This wall closes the rear of a food hopper, right in front of the 140 mm tube that the hopper feeds. The tube rises backwards at 60 degrees; take a point on its axis as datum. The side walls' inside faces are 140 mm apart at 17 mm in front of the datum and 10 mm up, and 460 mm apart at 74 mm behind it and 277.5 mm up, then upright to 347.5 mm. The wall also holds a removable finger grate by a 6 mm strip on its inner face, with two M5 threads 300 mm apart, 21 mm down the slope from where the wall turns upright. It is washed often, its top edge is handled, and 100 are built a year.

The wall rises 267.5 mm over only 92 mm, about 71 degrees, so goods fall off it freely. What needs care is the tube behind it.

Wall and tube are only 11 degrees apart. The cut-out is therefore a long, narrow arch that ends about 14 mm below the upper fold. Laser cutting makes that shape as easily as a short one, with 0.15 mm left for the weld.

The material is 1.5 mm 304, folded into slope, 70 mm collar, 24 mm rim and 13 mm lip, so that a hand on top meets only folds. The lip's lower edge is still a raw cut, just where fingers curl under the rim: it must be deburred and rounded to about 0.5 mm before the wall is welded in. The lip clears the tube by about 12 mm.

Two 6.6 mm holes take the grate's M5 screws from outside. Their play absorbs the error of a welded grate, and at 150 mm from the middle they are well clear of the tube.

CAD program (OpenSCAD, mm):

```openscad
// Hopper back.

$fn = 96;

SHEET = 1.5;
STRIP = 3;
PLATE = 6;
SEAM = 0.3;  // root gap of welded seams
SLOPE = 60;
TUBE_R = 70;
HOPPER_W = 460;
HOPPER_L = 555;
HOPPER_OUT = 555;
THROAT_OUT = 20;
COLLAR = 70;
RIM = 24;
LIP = 13;
GRATE_SCREW = 21;
GRATE_SPAN = 300;
CLEAR_M6 = 6.6;
ALONG = [cos(SLOPE), sin(SLOPE)];  // (y, z)
OUT = [-sin(SLOPE), cos(SLOPE)];
eps = 0.01;

// Level and upright parts of a step out from the tube's axis and along it.
function yz(out, along) = OUT * out + ALONG * along;

FRONT_Y = yz(HOPPER_OUT, 0)[0];
COLLAR_Z = yz(HOPPER_OUT, 0)[1];
THROAT_Y = yz(THROAT_OUT, 0)[0];
THROAT_Z = yz(THROAT_OUT, 0)[1];
BACK_Y = FRONT_Y + HOPPER_L;

// Directions in the (y, z) plane: ahead at an angle, and to the left of it.
function ahead(angle) = [cos(angle), sin(angle)];
function left(angle) = [-sin(angle), cos(angle)];

// Angle of a sheet's face from the point (y, z) a to b.
function leg(a, b) = atan2(b[1] - a[1], b[0] - a[0]);

function point(row) = [row[2], row[3]];

// Sheet folded about lines along X, with an inside radius of t.
// A row [x0, x1, y, z] is an end or a fold of its face; the metal lies to the left.
module folded(t, rows) {
    last = len(rows) - 1;
    legs = [for (k = [0 : last - 1]) leg(point(rows[k]), point(rows[k + 1]))];

    // Cross-sections along the sheet: [x0, x1, point of the face, angle]
    sections = concat(
        [[rows[0][0], rows[0][1], point(rows[0]), legs[0]]],
        [for (k = [1 : last - 1])
            let (
                a = legs[k - 1],
                step = legs[k] - a,
                turn = atan2(sin(step), cos(step)),
                r = turn > 0 ? 2 * t : -t,
                centre = point(rows[k]) - ahead(a) * r * tan(turn / 2) + left(a) * r,
                n = ceil($fn * abs(turn) / 360)
            )
            for (i = [0 : n])
                let (angle = a + turn * i / n)
                [rows[k][0], rows[k][1], centre - left(angle) * r, angle]
        ],
        [[rows[last][0], rows[last][1], point(rows[last]), legs[last - 1]]]
    );

    points = [for (s = sections)
        let (face = s[2], back = s[2] + left(s[3]) * t)
        each [
            [s[0], face[0], face[1]],
            [s[1], face[0], face[1]],
            [s[1], back[0], back[1]],
            [s[0], back[0], back[1]]
        ]
    ];

    end = 4 * (len(sections) - 1);
    sides = [for (s = [0 : 4 : end - 4], i = [0 : 3])
        let (j = (i + 1) % 4)
        each [[s + i, s + j, s + 4 + j], [s + i, s + 4 + j, s + 4 + i]]
    ];
    ends = [[0, 3, 2], [0, 2, 1], [end, end + 1, end + 2], [end, end + 2, end + 3]];

    polyhedron(points = points, faces = concat(sides, ends), convexity = 6);
}

BACK_ANGLE = leg([BACK_Y, COLLAR_Z], [THROAT_Y, THROAT_Z]);

// Square cut to fit round the tube where that passes through the back's outside face.
module notch() {
    normal = left(BACK_ANGLE);
    lean = normal * ALONG;
    origin = [BACK_Y, COLLAR_Z] + normal * SHEET;
    centre = ALONG * ((origin * normal) / lean);
    translate([0, centre[0], centre[1]])
        rotate([BACK_ANGLE, 0, 0])
            linear_extrude(height = 4 * STRIP, center = true)
                scale([1, 1 / abs(lean)])
                    circle(r = TUBE_R + SEAM / 2, $fn = 360);
}

// Slope, collar, rim and lip. throat and collar: [x0, x1, y] of the inside face.
module hopper_wall(throat, collar) {
    x0 = collar[0] + SEAM;
    x1 = collar[1] - SEAM;
    y = collar[2];
    rim_x0 = x0 - RIM + 2 * SHEET;
    rim_x1 = x1 + RIM - 2 * SHEET;
    top = COLLAR_Z + COLLAR;
    folded(SHEET, [
        [rim_x0, rim_x1, y + RIM, top - LIP],
        [rim_x0, rim_x1, y + RIM, top],
        [x0, x1, y, top],
        [x0, x1, y, COLLAR_Z],
        [throat[0], throat[1], throat[2], THROAT_Z]
    ]);
}

module grate_screws() {
    translate([0, BACK_Y, COLLAR_Z])
        rotate([BACK_ANGLE, 0, 0])
            for (x = [-GRATE_SPAN / 2, GRATE_SPAN / 2])
                translate([x, GRATE_SCREW, SHEET - PLATE])
                    cylinder(d = CLEAR_M6, h = PLATE + eps);
}

module back() {
    difference() {
        hopper_wall([-TUBE_R, TUBE_R, THROAT_Y], [-HOPPER_W / 2, HOPPER_W / 2, BACK_Y]);
        notch();
        grate_screws();
    }
}

back();
```
